In a manual tube bender a pawl pushes this part round in steps, and it turns the tooling. Positions are (x, y) in mm from its axis.

- It turns on a lined bush, 42 mm outside and 12 mm long. Thrust rings leave 12.6 mm.
- An 18 mm pin, seated at 448 mm radius, drives it clockwise with up to 3,900 N m. The pin rides back over it, lifting up to 23 mm.
- Pulls advance it slightly over 4.5, 9 or 13.5 degrees.
- A flat-sided lever, 20 to 36 degrees from the pin, stops it springing back.
- Bends reach 180 degrees, plus springback.
- Its neighbours limit its radius to 471 mm.
- M16 bolts hold posts at (-5, -90), (266, -60) and (266, -112).
- Hook pin: 18 mm, at y -50, x 27 to 139 in steps of 28.
- Die pins: 18 mm at (49, 2), 22 mm at (98, 2) and (140, 2).
- 500 a year, without gear cutting or press tools.

A ratchet needs only notches in a plate, and a laser cuts those without special tools. I use 12 mm S355, the length of the bush, which leaves 0.6 mm of end play. Rolled plate can be over thick by more than that, and the thrust ring above is then faced to suit. The bush and pin holes are reamed afterwards.

The tooth load is 3,900 / 0.448 = 8.7 kN. On an 18 mm pin it gives 8,700 / (18 x 12) = 40 N/mm².

The gaps are 4.5 degrees apart, to match the shortest pull. At the seat that is 35 mm. At half the radius it would be less than the pin's diameter.

Each gap has three parts:
- a steep flank, raked 5 degrees, that takes the push and lies flat on the holding lever
- a root of 9.2 mm radius, just larger than the pin's
- a ramp that lifts the pin on the return.

There are 49 gaps over 216 degrees. That is more than the bend needs, because pin and lever work at different places on the rim. The side without teeth is cut away to save weight. The rim's radius is 454 mm.

CAD program (CadQuery, mm):

```python
"""Wheel."""

import cadquery as cq
from math import cos, radians, sin, sqrt

PLATE = 12
M6 = 6
M8 = 8
M10 = 10
M16 = 16
CLEAR = {M6: 6.6, M8: 9, M10: 11, M16: 17.5}
DIE_PIN_D = 22
PIN_D = 18
HUB_BUSH_D = 42  # ISO 3547 bushes, lined with PTFE to run dry
WHEEL_R, WHEEL_EDGE, WHEEL_END, WHEEL_CORNER = 454, -128, 214.5, 24
WHEEL_WAIST = [(-116, -81, 30), (-20, WHEEL_EDGE, 60)]
TEETH, TOOTH_PITCH, FIRST_SEAT = 49, 4.5, -7.5
SEAT_R, ROOT_R, RAMP = 448, 9.2, 53  # the drive pin climbs this ramp up to a friction of 0.47
ROOT_AT, RAKE = (SEAT_R - 0.4, -0.6), 5  # the raked flank lies flat on the holding lever
HOOK_HOLES = [(27 + 28 * i, -50) for i in range(5)]  # the fourth suits the die for 1 inch tube, with the hook turned towards the axis
DIE_HOLES = [(49, 2), (98, 2), (140, 2)]
STORE_HOLES, STORE_FIRST, STORE_PITCH, STORE_INSET = (27, 24, 24, 20), 170, 54, 33
ROUND_POST_AT = (-5, -90)
FLAT_POST_AT = (266, -86)
FLAT_POST_PITCH = 52
POST_BOLTS = [ROUND_POST_AT] + [(FLAT_POST_AT[0], FLAT_POST_AT[1] + side * FLAT_POST_PITCH / 2) for side in (1, -1)]


def polar(r, angle, start=(0, 0)):
    return start[0] + r * cos(radians(angle)), start[1] + r * sin(radians(angle))


def tooth_gap():
    """A round root between a steep flank, which the pawls push on, and a ramp."""
    ramp_end = polar(ROOT_R, 90 + RAMP, ROOT_AT)
    middle = polar(ROOT_R, 180 + RAKE / 2 + RAMP / 2, ROOT_AT)
    flank_end = polar(ROOT_R, 270 + RAKE, ROOT_AT)
    return (
        cq.Workplane("XY")
        .moveTo(*ramp_end)
        .threePointArc(middle, flank_end)
        .lineTo(*polar(PIN_D, RAKE, flank_end))
        .lineTo(*polar(1.5 * PIN_D, RAMP, ramp_end))
        .close()
        .extrude(PLATE)
    )


first, last = (sqrt(WHEEL_R**2 - WHEEL_EDGE**2), WHEEL_EDGE), polar(WHEEL_R, WHEEL_END)
gap = tooth_gap().val()
gaps = (
    cq.Workplane("XY")
    .polarArray(0, FIRST_SEAT, TOOTH_PITCH, TEETH, fill=False)
    .eachpoint(lambda loc: gap.moved(loc))
)

wheel = (
    cq.Workplane("XY")
    .moveTo(*first)
    .threePointArc((0, WHEEL_R), last)
    .lineTo(*WHEEL_WAIST[0][:2])
    .lineTo(*WHEEL_WAIST[1][:2])
    .close()
    .extrude(PLATE)
)
for x, y, r in WHEEL_WAIST + [(*first, WHEEL_CORNER), (*last, WHEEL_CORNER)]:
    wheel = wheel.edges("|Z").edges(cq.selectors.NearestToPointSelector((x, y, PLATE / 2))).fillet(r)

wheel = (
    wheel.cut(gaps)
    .faces(">Z")
    .workplane(origin=(0, 0, PLATE))
    .pushPoints([(0, 0)])
    .hole(HUB_BUSH_D)
    .pushPoints(HOOK_HOLES + DIE_HOLES[:1])
    .hole(PIN_D)
    .pushPoints(DIE_HOLES[1:])
    .hole(DIE_PIN_D)
    .pushPoints(POST_BOLTS)
    .hole(CLEAR[M16])
    .transformed(rotate=(0, 0, WHEEL_END))
)
for i, d in enumerate(STORE_HOLES):
    wheel = wheel.pushPoints([(STORE_FIRST + i * STORE_PITCH, -STORE_INSET)]).hole(d)

result = wheel
```
